- Passes the handle's turn to a spring-loaded crank in a switch. Past dead centre the crank must be free to run ahead of the hand.
- Datum: the shaft's axis at ON; angles from upright, positive toward the door. The handle turns +100 degrees to OFF.
- Shaft: 23.7 mm with two flats 17.7 apart and 6.3 long, parallel to the line at -10 degrees.
- Crank pin: 12 mm, at radius 55, at 153 degrees at ON and 219 at OFF. Dead centre is 180. It must be pushed both ways.
- A fixed 12 mm stud at radius 40, -65 degrees, has to stop the handle at both ends.
- A 6 mm pin for a return spring is fixed in this part at radius 48, -30 degrees.
- Hand torque 62 N m; some thousands of operations.
- 600 a year.

Everything happens in one plane, so this is a flat plate, 6 mm thick to suit the flats. It is laser cut from 16MnCr5 and case hardened, since pins strike and rub on the slots' edges.

The handle turns 100 degrees and the crank 66. A slot for the crank pin as long as the difference, 34 degrees, would be enough toward ON, which is 27 degrees past dead centre, but OFF is 39 degrees past it. The pin would strike that slot's other end some 4 degrees before OFF, even with 0.3 mm of play at each end, and would have to drag the handle along. So the slot is 39 degrees long, from 114 to 153 degrees. Its ends push the pin to dead centre in either direction, and then the pin can run ahead by those 39 degrees. In return, the hand alone can push the pin only to 214 degrees; the last 5 degrees to OFF need the crank's spring.

A second slot, 100 degrees long at radius 40, rides over the fixed stud and stops the handle at both ends. There 62 N m makes 1.6 kN. Both slots are 12.6 mm wide, so the pins touch only the ends.

The disc has a radius of 54 mm and grows a lobe around the crank slot, which keeps 7.7 mm of metal outside both slots. The hole for the return spring's pin has a small lobe of its own.

The part in build123d (millimetres):

```python
"""Driver."""

from math import cos, degrees, radians, sin
from build123d import *

PLAY = 0.3
HANDLE_SWING = 100
CRANK_SWING = 66
DRIVER_T = 6
SHAFT_D = 24
SHAFT_AF = 18
PIN_D = 12
CRANK_R = 55
STUD_R = 40
STOP_ANGLE = -65
CRANK_ON = 153
CRANK_OFF = CRANK_ON + CRANK_SWING
DEAD_CENTRE = 180
HOME_R = 48
HOME_ANGLE = 20
HOME_PIN_D = 6
CUT = Mode.SUBTRACT


def polar(radius, angle):
    return -radius * sin(radians(angle)), radius * cos(radians(angle))


HOME_PIN_AT = polar(HOME_R, HOME_ANGLE - HANDLE_SWING / 2)


def holes(points, d):
    with Locations(*points):
        Circle(d / 2, mode=CUT)


def arc_band(radius, start, end, width):
    with BuildSketch() as band:
        with BuildLine(mode=Mode.PRIVATE) as path:
            CenterArc((0, 0), radius, 90 + start, end - start)
        SlotArc(path.edge(), width)
    return band.sketch


def track(radius, start, end, slack=0):
    """Curved slot that is clear of a pin at its sides, and meets it at the two angles."""
    back = degrees((PLAY - slack) / radius)
    return arc_band(radius, start + back, end - back, PIN_D + 2 * PLAY)


def keyed(d, flats, angle=0):
    with BuildSketch() as hole:
        Circle(d / 2)
        Rectangle(2 * d, flats, rotation=angle, mode=Mode.INTERSECT)
    return hole.sketch


# As long as the pin's run from dead centre to OFF, the longer of its two runs ahead of the hand
slot = (CRANK_R, CRANK_ON - (CRANK_OFF - DEAD_CENTRE), CRANK_ON)
with BuildPart() as driver:
    with BuildSketch(Plane.YZ):
        Circle(STUD_R + 14)
        with Locations(HOME_PIN_AT):
            Circle(9)
        holes([HOME_PIN_AT], HOME_PIN_D)
        add(arc_band(*slot, 28))
        add(track(*slot, PLAY), mode=CUT)
        add(track(STUD_R, STOP_ANGLE - HANDLE_SWING, STOP_ANGLE), mode=CUT)
        add(keyed(SHAFT_D, SHAFT_AF, -HANDLE_SWING), mode=CUT)
    extrude(amount=DRIVER_T)

result = driver.part
```
